This is the body of the mower's driven wheel, 100,000 a year. Datum is the outer face of the metal hub's flange; plus is outward.

The hub's flange is 70 mm across, with a 33 mm pilot standing 3.5 out. Five 3.9 x 13 screws come through it from behind on a radius of 29.5, with 10 mm left to bite. A soft tread is moulded on afterwards: it needs a rim of about 109.5 mm radius from -24 to +20. On the outside a snap-on cover, 186 mm across, has four hooks at a radius of 88 that catch at +8.5; its window walls reach in to +15 between radii 25 and 78, and you see through them. The cover also traps a ring of 198.6 mm outside diameter, whose back lies at +17.

Load is 46 N at the ground, 28 N sideways at a radius of 120, and 9 N m peak torque. Mud, sun and frost are normal.

The soft tread decides the material: TPE bonds to PP in the mould, so nothing has to be glued. PP also shrugs off mud and wet. For sun and frost it must be a UV-stabilised impact copolymer: plain PP chalks outdoors and turns brittle near 0 °C.

The web sits on the hub's face, with a 33.1 mm hole round the pilot. From there it rises into a dish, 3 mm thick, between radii 20 and 83. The dish's face is at +14.8, just 0.2 behind the cover's window walls, so it closes the windows. The space behind it gives the five screw bosses their length. At 9 N m each screw passes on 9 / 0.0295 / 5 = 61 N.

The rim is about 3 mm thick and 44 wide. Ten ribs behind the web run out to it and get deeper towards the rim, against the side load at the ground.

Outside the dish a groove takes the cover's hooks. Its bead stands in only 0.6 mm, low enough to strip off the mould without a slide. A step at +17 seats the ring.

CAD program (CadQuery, mm):

```python
"""Wheel. z runs outward along the axle; the datum, the outer face of the hub's flange, lies at z = 56."""

import math
import cadquery as cq

DRAFT = 0.7
WALL = 3.0
BOSS = 8.0
PILOT = 3.0
TYRE_Z = (31, 76)
RIM_R = 109.5
RING_R, SNAP_R, WEB_Z, DISH_R = (93, 99.3), 88, 56, (20, 83)
HUB_FLANGE_R = 35
HUB_PILOT_R = 16.5
HUB_SCREWS = (29.5, 5, 54)
SNAP_Z = 64.5
PETAL_DEPTH = 10


def lean(height, draft):
    return height * math.tan(math.radians(draft))


def rib(root, tip):
    """A radial rib between two plans, each (x0, x1, thickness, z)."""
    (a0, a1, a_thick, a_z), (b0, b1, b_thick, b_z) = root, tip
    return (
        cq.Workplane(origin=(0, 0, a_z))
        .moveTo((a0 + a1) / 2, 0).rect(a1 - a0, a_thick)
        .workplane(offset=b_z - a_z)
        .moveTo((b0 + b1) / 2, 0).rect(b1 - b0, b_thick)
        .loft(ruled=True)
        .val()
    )


def pad(x0, x1, thickness, root, tip, draft=DRAFT):
    """A drafted rib that has this plan at its root and narrows to its tip."""
    s = lean(abs(tip - root), draft)
    return rib((x0, x1, thickness, root), (x0 + s, x1 - s, thickness - 2 * s, tip))


def peg(d, root, tip, draft=0.6):
    """A drafted boss or core pin, d across at its tip."""
    height = abs(tip - root)
    return cq.Solid.makeCone(d / 2 + lean(height, draft), d / 2, height, cq.Vector(0, 0, root), cq.Vector(0, 0, tip - root))


def pilot_hole(d, mouth, floor):
    """A long cored hole for a thread-forming screw, d across a little way in."""
    return peg(d + 0.1 - 2 * lean(abs(floor - mouth), 0.5), mouth, floor, 0.5)


def ring(solid, r, count, start):
    """Copies of a solid, turned evenly about the axle."""
    return cq.Workplane("XY").polarArray(r, start, 360, count).eachpoint(lambda loc: solid.moved(loc))


FACE_Z = TYRE_Z[1]
PETAL_Z = FACE_Z + 5 - PETAL_DEPTH  # where the walls of the cover's windows end


def make_wheel():
    back, seat, dish, (near, far) = TYRE_Z[0] + 1, FACE_Z - 3, PETAL_Z - 0.2, DISH_R  # the dish shows through the cover's windows
    profile = [
        (HUB_PILOT_R + 0.5, WEB_Z), (near + 2.7, WEB_Z), (near + WALL, dish - WALL), (far - WALL, dish - WALL), (far - 2.7, WEB_Z), (SNAP_R + 2.7, WEB_Z),
        (SNAP_R + 3, seat - 3), (RING_R[1] + 3.5, seat - 3), (RING_R[1] + 3.6, FACE_Z - 3), (RIM_R - 3.4, FACE_Z - 3),
        (RIM_R - 2.7, back), (RIM_R + 0.2, back), (RIM_R - 0.3, FACE_Z), (RING_R[1] + 0.7, FACE_Z), (RING_R[1] + 0.6, seat), (SNAP_R + 0.1, seat),
        (SNAP_R, SNAP_Z + 4), (SNAP_R - 0.5, SNAP_Z + 1), (SNAP_R - 0.5, SNAP_Z), (SNAP_R + 0.1, SNAP_Z - 0.5), (SNAP_R + 0.05, WEB_Z + 3.5),  # the bead that catches the cover
        (far + 0.3, WEB_Z + 3.5), (far, dish), (near, dish), (near - 0.3, WEB_Z + 3.5), (HUB_PILOT_R + 0.05, WEB_Z + 3.5), (HUB_PILOT_R + 0.1, WEB_Z + 0.5),
    ]
    corner = cq.selectors.NearestToPointSelector
    section = (
        cq.Sketch()
        .polygon([*profile, profile[0]])
        .vertices(corner((SNAP_R + 2.7, WEB_Z, 0))).fillet(3).reset()
        .vertices(corner((far, dish, 0))).fillet(1).reset()
        .vertices(corner((near, dish, 0))).fillet(1).reset()
    )
    wheel = cq.Workplane("XZ").placeSketch(section).revolve(360, (0, 0, 0), (0, 1, 0))

    # Behind the cover
    spoke = rib((HUB_FLANGE_R, RIM_R - 1.5, 2.6, WEB_Z + 1), (70, RIM_R - 1.5, 2.1, back + 3))
    rim_rib = pad(SNAP_R + 1.5, RIM_R - 1.5, 3, seat, WEB_Z + 0.5)
    dish_rib = pad(near + 1.5, far - 1.5, 3, dish - 1, WEB_Z + 0.5)
    for piece in (spoke, rim_rib, dish_rib):
        wheel = wheel.union(ring(piece, 0, 10, 18))

    return (
        wheel
        .union(ring(peg(BOSS, dish - 1, WEB_Z), *HUB_SCREWS))
        .cut(ring(pilot_hole(PILOT, WEB_Z, dish - WALL), *HUB_SCREWS))
    )


result = make_wheel()
```
